- Outer shell of a robot arm's large joint: it carries two bearings and joins the drive to the next link. Six are needed a year.
- Distances run from the retainer's face toward the next link.
- Retainer at 0: 18 M5 threads on a 211 mm circle from 0°; its 185.8 mm spigot reaches 2 mm in.
- Stainless bearings: outer rings 186 mm across, at 2 to 10 and 37 to 45 mm, held apart by a spacer ring 185.9 mm across. Radial play 0.005 mm, kept within 0.01 mm more from -40 to +80 °C.
- Motor housing: flange 184 mm across, at 62.5 to 66 mm, located closely; 12 M4 screws on 172 mm from 0°.
- Next link at 66 mm: bore 194 mm; on 211 mm, a 6 mm dowel at 10° and 17 M5 threads at 20° steps from it.
- An M4 earth stud at 18 mm: at 190° in two joints of each arm, and at 10° in the third.
- Load: 372 Nm of bending or torque. Used in vacuum, so the space between the bearings must vent.

The bearing fit settles the material. Over 60 K an aluminium seat of 93 mm radius would part from its steel ring by about 0.07 mm; titanium does so by under 0.01 mm. The shell is turned, its lugs are milled, and the bearing seat and the motor housing's pilot are ground in one holding so that they share an axis.

Strength leaves room to save weight. Reliefs thin the 200 mm shell to 4 mm between the bearings and 3 mm above them, where 372 Nm of bending gives 372,000 / (π × 98.5² × 3) = 4 MPa.

Each end has 18 lugs backed by 45° gussets, with 4.5 mm under the screw heads. The two rings of lugs are half a pitch apart, so a driver reaches the retainer's screws through 22 mm gaps in the other ring. The inner ledge is left only as twelve 12 mm lugs round the M4 threads. Of two M4 cross holes, one takes the earth stud and the other vents.

CAD program (build123d, mm):

```python
"""Large housing. z runs toward the next link; the retainer's face, from which the brief measures, lies at z = 18."""

import math
from dataclasses import dataclass
from build123d import *

CLEAR = {2: 2.4, 2.5: 2.9, 3: 3.4, 4: 4.5, 5: 5.5, 8: 9, 12: 13.5}
JOINT_PLAY = 0.05
OUTPUT_FIT = 0.005
PRESS = 0.02  # a dowel's hole is reamed so much under size, and the hole that slides over it so much over
LEAD = 0.5  # lead-in chamfer
CORNER = 3.5  # inside corner left by a 6 mm cutter
LUG_WIDTH, LUG_THICK, LUG_RIM, LUG_SLOT = 15, 4.5, 3.5, 10.4
SPIGOT = 3
DOWEL = 6
EARTH_AT = 36
HOUSING_FROM = 18
BEARING_FROM = 20
WEB_TOP = 11
CUP_FROM = 8
HUB_SKIN = 2
HOUSING_SKIN = 3
STUD_SKIN = 4
HUB_WALL = 7
SHOULDER = 2.5
MOTOR_FLANGE = 3.5
LEDGE = 6
LEDGE_LUG = 12
OUTPUT_BEARING_WIDTH = 8
INPUT_BEARING_WIDTH = 7
INPUT_SPACER = 6
WINDING = 6.5
THIN_WALL = 3
BRAKE_LENGTH, CARRIER_THICK, ENCODER_THICK, STANDOFF = 16, 2, 3, 8


@dataclass(frozen=True)
class Size:
    """One of the two joint sizes with its elbow. All round sizes are radii."""
    name: str
    band: float  # the bare housing
    lugs: int
    length: float  # between the two flange faces
    leg: float  # elbow: flange face to the crossing of the axes
    hub: float  # output bearings' bore
    bearing: float  # output bearings' outside
    gear: float  # circular spline
    cup: float  # flexible cup
    cup_length: float
    spline_width: float
    cup_bolts: float
    gear_screw: int  # screws and dowels of cup and circular spline
    clamp_screws: int  # how many
    motor_screws: int  # how many
    journal: float  # input bearings' bore
    seat: float  # wave generator's and brake's seat
    bore: float  # input shaft
    tube: float  # cable tube
    stator: float
    rotor_bore: float
    stack: float
    lid_seat: float  # elbow: slanted face from the crossing of the axes
    lid: tuple  # half length, half width, end radius
    cap: float  # blanket over the lid
    pad: float  # hold-down pad, from each axis
    walls: tuple  # elbow: all round, under the pad and under the lid's seat
    terraces: tuple  # steps of the elbow's cavity, as parts of its radius
    corner: float  # that the T-slot cutter leaves in the elbow's cavity
    scalloped: bool  # the elbow's rims, to save weight

    flange = property(lambda s: s.band + 11)
    bolts = property(lambda s: s.band + 5.5)
    gusset = property(lambda s: LUG_RIM + s.flange - s.band)
    pilot = property(lambda s: s.band - 3)
    spigot = property(lambda s: s.pilot - JOINT_PLAY)
    half_pitch = property(lambda s: 180 / s.lugs)
    output_bearing = property(lambda s: (s.hub, s.bearing, OUTPUT_BEARING_WIDTH))
    input_bearing = property(lambda s: (s.journal, s.journal_outside, INPUT_BEARING_WIDTH))
    bearing_to = property(lambda s: s.length - 21)
    spacer = property(lambda s: s.bearing_to - BEARING_FROM - 2 * OUTPUT_BEARING_WIDTH)
    clamp_bolts = property(lambda s: s.hub - HUB_WALL / 2)
    track = property(lambda s: (s.hub - 18, s.hub - HUB_WALL))
    motor_flange = property(lambda s: s.bearing - 1)
    motor_bolts = property(lambda s: s.bearing - 7)
    spline_bolts = property(lambda s: s.gear - 5)
    gear_to = property(lambda s: CUP_FROM + s.cup_length)
    gear_from = property(lambda s: s.gear_to - s.spline_width)
    journal_outside = property(lambda s: s.journal + 6)
    journal_from = property(lambda s: s.gear_to + 8)
    journal_to = property(lambda s: s.journal_from + 2 * INPUT_BEARING_WIDTH + INPUT_SPACER)
    stack_from = property(lambda s: s.journal_to + 4 + WINDING)
    motor_to = property(lambda s: s.stack_from + s.stack + WINDING + 2)
    motor = property(lambda s: s.stator + 8.5)
    waist = property(lambda s: s.stator + THIN_WALL)
    hub_relief = property(lambda s: (s.hub - HUB_SKIN, (WEB_TOP + 1, s.bearing_to - 8.5)))
    seat_relief = property(lambda s: (s.band - STUD_SKIN, (BEARING_FROM + OUTPUT_BEARING_WIDTH + 1, s.bearing_to - OUTPUT_BEARING_WIDTH - 1)))
    ledge_relief = property(lambda s: (s.band - HOUSING_SKIN, (s.bearing_to + 3, s.length - MOTOR_FLANGE - LEDGE)))
    ledge = property(lambda s: s.motor_bolts - 4.5)
    cup_boss = property(lambda s: s.cup_bolts + 6)
    collar = property(lambda s: s.journal + 2)
    rotor_relief = property(lambda s: (s.rotor_bore - THIN_WALL, (s.stack_from - 1, s.stack_from + s.stack - 2)))
    brake_bolts = property(lambda s: s.stator + 4)
    thread = property(lambda s: s.seat - 1.5)
    carrier_at = property(lambda s: s.motor_to + BRAKE_LENGTH)
    encoder_at = property(lambda s: s.carrier_at + CARRIER_THICK)
    board_at = property(lambda s: s.encoder_at + ENCODER_THICK + STANDOFF)
    tube_to = property(lambda s: s.board_at - 2)
    dart = property(lambda s: round(s.cap / math.sqrt(2)) - BLANKET_BULGE)


LARGE = Size("Large", band=100, lugs=18, length=84, leg=115, hub=85, bearing=93,
             gear=55, cup=41, cup_length=44, spline_width=16, cup_bolts=25, gear_screw=5, clamp_screws=12, motor_screws=12,
             journal=20, seat=19, bore=15.5, tube=14, stator=42.5, rotor_bore=26, stack=23,
             lid_seat=20, lid=(136, 105, 76), cap=45, pad=28, walls=(4, 9, 11), terraces=(0.62, 0.22), corner=32, scalloped=False)
BLANKET_BULGE = 5


def polar(r, angle):
    return r * math.cos(math.radians(angle)), r * math.sin(math.radians(angle))


def chamfered(points):
    """The corners of an outline; a third number breaks that corner."""
    out = []
    for before, point, after in zip(points[-1:] + points, points, points[1:] + points[:1]):
        here = Vector(*point[:2])
        legs = [here + (Vector(*p[:2]) - here).normalized() * point[2] for p in (before, after)] if len(point) == 3 else [here]
        out += [(p.X, p.Y) for p in legs]
    return out


def anticlockwise(points):
    area = sum(a[0] * b[1] - b[0] * a[1] for a, b in zip(points, points[1:] + points[:1]))
    return points if area > 0 else points[::-1]


def section(profile):
    """Half of a turned piece, from (radius, height) corners."""
    with BuildSketch(Plane.XZ) as sketch:
        Polygon(*anticlockwise(chamfered(profile)), align=None)
    return sketch.sketch


def scallops(s, phase, z):
    """What is milled away between the lugs of a flange."""
    root = s.band + 0.25
    with BuildSketch(Plane.XY.offset(z)) as sketch:
        Circle(s.flange + 2)
        Circle(root, mode=Mode.SUBTRACT)
        with PolarLocations(s.flange, s.lugs, phase):
            Rectangle(30, LUG_WIDTH, mode=Mode.SUBTRACT)
        fillet([v for v in sketch.vertices() if math.hypot(v.X, v.Y) < root + 0.1], CORNER)
    return sketch.sketch


def drilled(d, depth):
    Cylinder(d / 2, depth, align=(Align.CENTER, Align.CENTER, Align.MAX), mode=Mode.SUBTRACT)


def up(z):
    return Pos(0, 0, z)


def down(z):
    return Pos(0, 0, z) * Rot(180, 0, 0)


def circle_of(r, count, start, face):
    """Places on a bolt circle; face is up(z) or down(z)."""
    return [Pos(*polar(r, start + 360 * k / count)) * face for k in range(count)]


def flange_seats(s, face, dowel=None):
    """The places of a flange's dowel, which lies at that angle, and of its screws."""
    first, *others = circle_of(s.bolts, s.lugs, s.half_pitch if dowel is None else dowel, face)
    return first, others


def drilled_flange(s, face, thick, angle=None):
    dowel, screws = flange_seats(s, face, angle)
    with Locations(screws):
        drilled(CLEAR[5], thick)
    with Locations(dowel):
        drilled(DOWEL + PRESS, thick)


def radial(r, angle, z):
    return Rot(0, 0, angle) * Pos(r, 0, z) * Rot(0, 90, 0)


def relief(bore, r, heights):
    """A groove that lightens a bore, from its upper to its lower edge."""
    return [(bore, heights[1]), (r, heights[1]), (r, heights[0]), (bore, heights[0])]


def housing_profile(s, stock=0):
    """Bearing seat and motor housing's pilot are ground in one holding."""
    gusset, ledge, end, seat, pilot = s.flange - s.band, s.ledge, s.length, s.bearing + OUTPUT_FIT - stock, s.motor_flange - stock
    return [(seat, HOUSING_FROM, LEAD + stock), (s.flange, HOUSING_FROM), (s.flange, HOUSING_FROM + LUG_RIM), (s.band, HOUSING_FROM + LUG_RIM + gusset),
            (s.band, end - LUG_RIM - gusset), (s.flange, end - LUG_RIM), (s.flange, end), (s.spigot, end), (s.spigot, end + SPIGOT, LEAD),
            (pilot, end + SPIGOT, LEAD + stock), (pilot, end - MOTOR_FLANGE), (ledge, end - MOTOR_FLANGE), (ledge, end - MOTOR_FLANGE - LEDGE),
            *relief(s.bearing - SHOULDER, *s.ledge_relief)[1:], (s.bearing - SHOULDER, s.bearing_to), (seat, s.bearing_to), *relief(seat, *s.seat_relief)]


def retainer_seats(s):
    return circle_of(s.bolts, s.lugs, 0, up(HOUSING_FROM + LUG_THICK))


def earth_seats(s):
    """One takes the earth stud; the other vents the room between the bearings."""
    return [radial(s.band, side + s.half_pitch, EARTH_AT) for side in (180, 0)]


def lug_slots(s, phase, z):
    """Room for the screw heads between the lugs' gussets."""
    with BuildSketch(Plane.XY.offset(z)) as slots:
        with PolarLocations(s.bolts + 5, s.lugs, phase):
            SlotCenterToCenter(10, LUG_SLOT)
    return slots.sketch


def ledge_bays(s):
    with BuildSketch(Plane.XY.offset(s.length - MOTOR_FLANGE)) as bays:
        Circle(s.motor_flange - 1)
        Circle(s.ledge - 4, mode=Mode.SUBTRACT)
        with PolarLocations(s.motor_bolts, s.motor_screws):
            Rectangle(30, LEDGE_LUG, mode=Mode.SUBTRACT)
        fillet([v for v in bays.vertices() if math.hypot(v.X, v.Y) > s.ledge], CORNER)
    return bays.sketch


s = LARGE

reach = s.gusset
with BuildPart() as housing:
    revolve(section(housing_profile(s)), Axis.Z)
    extrude(scallops(s, 0, HOUSING_FROM), reach, mode=Mode.SUBTRACT)
    extrude(scallops(s, s.half_pitch, s.length - reach), reach, mode=Mode.SUBTRACT)
    for z, phase in ((HOUSING_FROM + LUG_THICK, 0), (s.length - reach, s.half_pitch)):
        extrude(lug_slots(s, phase, z), reach - LUG_THICK, mode=Mode.SUBTRACT)
    with Locations(retainer_seats(s)):
        drilled(CLEAR[5], LUG_THICK)
    drilled_flange(s, down(s.length - LUG_THICK), LUG_THICK)
    with Locations(earth_seats(s)):
        drilled(4, s.band - s.bearing + 1)
    extrude(ledge_bays(s), -LEDGE, mode=Mode.SUBTRACT)
    with Locations(circle_of(s.motor_bolts, s.motor_screws, 0, up(s.length - MOTOR_FLANGE))):
        drilled(4, LEDGE)

result = housing.part
```
